Job: keep a robot's cable harness in the middle of a joint, and off the metal, while it twists by 225 degrees either way.

The harness is a loose bundle of greased leads and air tubes, about 19 mm thick where it is clamped. It hangs down the joint's axis through a round hole in a cast aluminium arm. The hole is 44 mm across and its land is 8 mm deep, open above and below. Above the land there is a free recess 86 mm across. The part must stay in the hole by itself, and it must not grip the leads. The only force is the harness leaning on it. Grease and traces of solvent are present. 300 a year.

The part has to hold itself in a plain hole and be kind to moving leads. A ring of nitrile rubber does both and stands the grease. It is a flat shape, so a rule die cuts it from 10 mm sheet.

The outside is 46 mm for a 44 mm hole; that squeeze keeps it in place without glue or a groove. At 10 mm it is thicker than the 8 mm land, so it covers the metal edge on the lower side.

The bore is 28 mm. Rubber keeps its volume, so the squeeze can close it to about √(44² − 46² + 28²) = 24.6 mm. The 19 mm bundle still has nearly 3 mm all round and can turn and shift freely.

The model, in CadQuery:

```python
"""Arm harness bush."""

import cadquery as cq

BUSH_D = 44
BUSH_T = 10
BUSH_TIGHT = 2
SHOULDER_GUIDE = 28

outer = BUSH_D + BUSH_TIGHT
inner = SHOULDER_GUIDE
height = BUSH_T

result = cq.Workplane("XY").circle(outer / 2).circle(inner / 2).extrude(height)
```
